This shaft keeps a drone's propeller on its motor. The motor turns a cast aluminium bell, and the propeller hub is screwed to the bell, so drive torque bypasses you. The shaft locates the bell and carries up to 210 N of lift, upward.

Heights from the underside of the lower bearing:

- Two bearings with a 12 mm bore, at 0 to 6 and 24 to 30, a spacer between their inner rings.
- The bell's 12.00 mm bore, from 30 to 48.5; its underside sits on the upper ring.
- Above 48.5, a 16.2 mm hole in the hub.
- From below, an M5 × 12 screw with 3.4 mm of washers, which must clamp both inner rings against the bell.

The bell must never leave the shaft, yet a dealer must be able to draw both from the bearings by hand. Outdoors, with chemical spray. 12,000 yearly.

Two fits on one 12 mm shaft settle the design. The bearing length is 11.99 mm, so it slides through by hand. From 31.5 mm up it is 12.04 mm, a press fit in the bell.

Lift should not hang on that press fit alone. A head, 16 mm across and 2 mm thick, lies on top of the bell and fits inside the hub's hole. The bell pushes up on the head, and the shaft pulls on the screw and its washer under the lower ring.

The lower end stops at 0.4 mm, just inside the bearing. The washer therefore meets the ring before the shaft, and the screw clamps the whole stack. After washers and recess, 8.2 mm of screw enters the thread, which is 11 mm deep.

The piece is turned, drilled and tapped in one chucking, so that both fits and the thread share an axis. Stainless 303 cuts freely and resists rust under the spray.

CAD program (build123d, mm):

```python
"""Rotor shaft, head up. The underside of the lower bearing is at z = 45, so z is 45 more than the heights in the brief."""

import math
from functools import cache
from build123d import *

BEARING_BORE = 12
BEARING_WIDE = 6
BEARING_Z = 45
BEARING_GAP = 18
BEARING_TOP = BEARING_Z + 2 * BEARING_WIDE + BEARING_GAP
BELL_BOSS_Z = 93.5
SHAFT_HEAD_D, SHAFT_HEAD, SHAFT_PRESS, SHAFT_END = 16, 2, 0.04, BEARING_Z + 0.4
SHAFT_PLAY = 0.01  # g6 in the bearings, so that the bell goes in and comes out by hand


def tan(degrees):
    return math.tan(math.radians(degrees))


def turned(profile):
    """A body of revolution about z from (radius, z) corners."""
    return Solid.revolve(Face(Wire.make_polygon([(r, 0, z) for r, z in profile])), 360, Axis.Z)


def pointing(point, way, x_dir=None):
    """A place whose z points the way given."""
    return Location(Plane(point, x_dir=x_dir, z_dir=way))


def hole(at, along, d, depth, **more):
    """A drilled hole. More: tap and tap_depth, ream."""
    return {"at": tuple(Vector(at)), "along": tuple(Vector(along).normalized()), "d": d, "depth": depth, **more}


def bores(holes):
    """What these holes take out, with the drill's point and threads at their major diameter."""
    out = []
    for h in holes:
        r, deep = h.get("ream", h["d"]) / 2, h["depth"]
        profile = [(r, 0), (r, deep), (0, deep + r / tan(59)), (0, 0)]
        if "tap" in h:
            profile = [(h["tap"] / 2, 0), (h["tap"] / 2, h["tap_depth"]), (r, h["tap_depth"]), *profile[1:]]
        out.append(pointing(h["at"], h["along"]) * turned(profile))
    return out


SHAFT_TAP, SHAFT_DRILL = 11, 16


def shaft_profile():
    """Radius and z, from the lower end to the head."""
    r, press, head, top = (BEARING_BORE - SHAFT_PLAY) / 2, (BEARING_BORE + SHAFT_PRESS) / 2, SHAFT_HEAD_D / 2, BELL_BOSS_Z + SHAFT_HEAD
    return [(r - 0.5, SHAFT_END), (r, SHAFT_END + 0.5), (r, BEARING_TOP + 1), (press, BEARING_TOP + 1.5), (press, BELL_BOSS_Z), (head, BELL_BOSS_Z), (head, top)]


@cache
def make_rotor_shaft():
    with BuildPart() as shaft:
        add(turned([(0, SHAFT_END), *shaft_profile(), (0, BELL_BOSS_Z + SHAFT_HEAD)]))
        add(bores([hole((0, 0, SHAFT_END), (0, 0, 1), 4.2, SHAFT_DRILL, tap=5, tap_depth=SHAFT_TAP)]), mode=Mode.SUBTRACT)
    return shaft.part


result = make_rotor_shaft()
```
